The top of a survey boat's instrument well needs a rigid, flat seat for a removable cover, once per boat and 100 times a year. Taking the well's axis and the pipe's upper end as datum, the PVC pipe is 250 mm outside (up to 250.8) and 240 inside, the cover's underside lies 5 mm higher, and six M5 screws come down on a 274 mm circle; a 250 x 3 mm O-ring seals between them. Nothing may narrow the 240 mm bore or reach beyond 294 mm diameter, and the seat carries cover and instrument, 67 N of it payload, over wet, salty air.

A plastic ring would creep under six screws and let the O-ring go slack, so this is 5052 aluminium, anodised. The ring is laser-cut from 12 mm plate, 290 mm outside and 240 inside, and then milled on both faces.

Below, a socket 7 mm deep slips over the pipe. With the 5 mm left above the pipe's end, that makes up the thickness. Its 251.8 mm bore leaves at least 0.5 mm of adhesive all round even on the largest pipe.

Above, the O-ring groove is 4 mm wide and 2.3 deep, which squeezes the 3 mm cord by 23 % once the cover lies metal to metal. The screws stand outside the groove, so their holes need no seals. They are tapped through the full 12 mm, where the solid rim beside the socket is 19 mm wide.

The part in build123d (millimetres):

```python
"""Well flange. z = 0 is its lower face, 7 mm below the pipe's upper end; z points up to the cover."""

from typing import NamedTuple
from build123d import *

SUB = Mode.SUBTRACT
BASE = (Align.CENTER, Align.CENTER, Align.MIN)
PITCH = {2: 0.4, 3: 0.5, 4: 0.7, 5: 0.8, 6: 1, 8: 1.25, 16: 1.5, 20: 1.5, 26: 1.5}


def ring_of(radius, count, first=0):
    """Points evenly spaced on a circle."""
    return [tuple(Vector(radius, 0).rotate(Axis.Z, first + 360 * k / count))[:2] for k in range(count)]


PLATE_THICK = 8
WELL_D = 250
WELL_WALL = 5
WELL_GAP = 1.8
WELL_BORE = WELL_D - 2 * WELL_WALL
WELL_FLANGE_D = 290
WELL_FLANGE_THICK = 12
WELL_SOCKET = 7
WELL_RING, WELL_GROOVE = (250, 3), (4, 2.3)  # O-ring bore and cord; groove width and depth
COVER_SCREWS = ring_of(137, 6, 30)


class Drilled(NamedTuple):
    """A hole that goes in along -z of its place. With thread it is tapped that deep, and d is the thread's size; sink is a countersink's diameter."""
    place: Location
    d: float
    depth: float
    thread: float = 0
    sink: float = 0


def drill(holes):
    """Cuts these holes in the piece that is being built."""
    tools = []
    for place, d, depth, thread, sink in holes:
        core = d - PITCH[d] if thread else d
        steps = [(d / 2, -thread), (core / 2, -thread)] if 0 < thread < depth else []
        mouth = [(sink / 2, 2), (sink / 2, 0), (d / 2, (d - sink) / 2)] if sink else [(d / 2, 2)]
        tools.append(place * turned([(0, 2), *mouth, *steps, (core / 2 if steps else d / 2, -depth), (0, -depth)]))
    add(tools, mode=SUB)


def turned(profile):
    """The solid of revolution about z with these corners (radius, z)."""
    return Solid.revolve(Face(Wire.make_polygon([(r, 0, z) for r, z in profile])), 360, Axis.Z)


def tube(outer, inner, z0, z1):
    return turned([(inner / 2, z0), (outer / 2, z0), (outer / 2, z1), (inner / 2, z1)])


def tapped(size, spots, thick=PLATE_THICK):
    """Threads through a plate that lies on z = 0."""
    return [Drilled(Pos(x, y, thick), size, thick, thick) for x, y in spots]


WELL_FLANGE_HOLES = tapped(5, COVER_SCREWS, WELL_FLANGE_THICK)

with BuildPart() as flange:
    add(tube(WELL_FLANGE_D, WELL_BORE, 0, WELL_FLANGE_THICK))
    Cylinder((WELL_D + WELL_GAP) / 2, WELL_SOCKET, align=BASE, mode=SUB)
    add(tube(sum(WELL_RING) + WELL_GROOVE[0], sum(WELL_RING) - WELL_GROOVE[0], WELL_FLANGE_THICK - WELL_GROOVE[1], WELL_FLANGE_THICK), mode=SUB)
    drill(WELL_FLANGE_HOLES)

result = flange.part
```
